Customers take their meals and parcels out of this container, which hangs in the roof opening of a delivery robot. It must hold 20 kg and at least 15 litres, be easy to wipe out, keep spills off the electronics below, and lift out for battery changes. Datum: top face of the two support rails, at the centre of the opening; x across, y rearward. The rails are 20 mm wide, centred on x ±200, and take M5 screws at y ±117. Above the rails, stay within x ±214 and between y -173 and 162. Two fixed feet also stand there, at |x| 191 to 221, from y -200 to -161, and the container must lift past them. Cables run 226 mm below the datum. Expect bumps from paving joints. We build two robots a year, with one container in each.

Spills and wiping call for one seamless skin with round corners, so I vacuum form it from ABS. A hollow tool is cheap enough for two a year, and it makes the flange's underside true, which is the face that lies on the rails.

The inside is 362 x 282 mm at the top and 200 deep. With 4° of draft for release, 60 mm corners and a 40 mm floor radius, it holds about 17.7 litres. The underside ends 200 mm below the rails' top, 26 above the cables.

The sheet over the tool's mouth, about 1,020 cm², is drawn to about 3,020 cm². An 8 mm sheet would thin to 2.7 mm on average, so I start from 10 mm, which leaves about 3.4 for the 3.2 in the model. A plug pushes the hot sheet down first, or the floor's corners would end far thinner than that. The flange stays thicker, so a router faces it to 3.2. It measures 424 x 332 mm and spreads the 200 N load along both rails.

Notches at the two front corners clear the feet by about 2 mm. The four screw holes are 6.6 mm for M5, which leaves room for the moulding's scatter.

The model, in CadQuery:

```python
"""Cargo tub. Its z = 0 is the flange's top face, 3.2 above the rails' top."""

import math
import cadquery as cq

SIDES = (1, -1)  # left, right
CLEAR = {3: 3.4, 4: 4.5, 5: 5.5, 6: 6.6, 8: 9}  # clearance holes, ISO 273 medium
TUB_Y, TUB_TOP, TUB_DEPTH, TUB_DRAFT, TUB_RIM_R = 197, (368, 288), 200, 4, 8
TUB_T = 3.2
TUB_FLANGE_X, TUB_FLANGE_Y, TUB_NOTCH = 212, (25, 357), (24, 13)  # the notches clear the two fixed feet
TUB_SCREW_Y = (80, 314)
TOP_X = 200


def tub_plug(grow=0):
    """The inside of the cargo tub, or a parallel to it, hanging from a plate of the flange's size."""
    slope = math.tan(math.radians(TUB_DRAFT))
    width, length = (size + 2 * (grow - TUB_T - grow * slope) for size in TUB_TOP)
    profile = cq.Sketch().rect(width, length).vertices().fillet(60 + grow - grow * slope)
    plate = cq.Workplane("XY", origin=(-TUB_FLANGE_X, TUB_FLANGE_Y[0] - TUB_Y, -grow)).box(
        2 * TUB_FLANGE_X, TUB_FLANGE_Y[1] - TUB_FLANGE_Y[0], 20 + grow, centered=False
    )
    rim = cq.selectors.BoxSelector(
        (-TUB_TOP[0] / 2 - 1, -TUB_TOP[1] / 2 - 1, -grow - 0.01),
        (TUB_TOP[0] / 2 + 1, TUB_TOP[1] / 2 + 1, -grow + 0.01),
    )
    return (
        cq.Workplane("XY", origin=(0, 0, -grow))
        .placeSketch(profile)
        .extrude(-TUB_DEPTH, taper=TUB_DRAFT)
        .faces("<Z")
        .edges()
        .fillet(40 + grow)
        .union(plate)
        .edges(rim)
        .fillet(TUB_RIM_R - grow)
    )


TUB_HOLES = [(s * TOP_X, y - TUB_Y) for s in SIDES for y in TUB_SCREW_Y]

notches = (
    cq.Workplane("XY")
    .pushPoints([(s * TUB_FLANGE_X, TUB_FLANGE_Y[0] - TUB_Y) for s in SIDES])
    .rect(2 * TUB_NOTCH[0], 2 * TUB_NOTCH[1])
    .extrude(-TUB_T)
    .edges("|Z")
    .fillet(4)
)

tub = (
    tub_plug(TUB_T)
    .cut(tub_plug())
    .cut(notches)
    .copyWorkplane(cq.Workplane("XY"))
    .pushPoints(TUB_HOLES)
    .hole(CLEAR[6], TUB_T)
)

result = tub
```
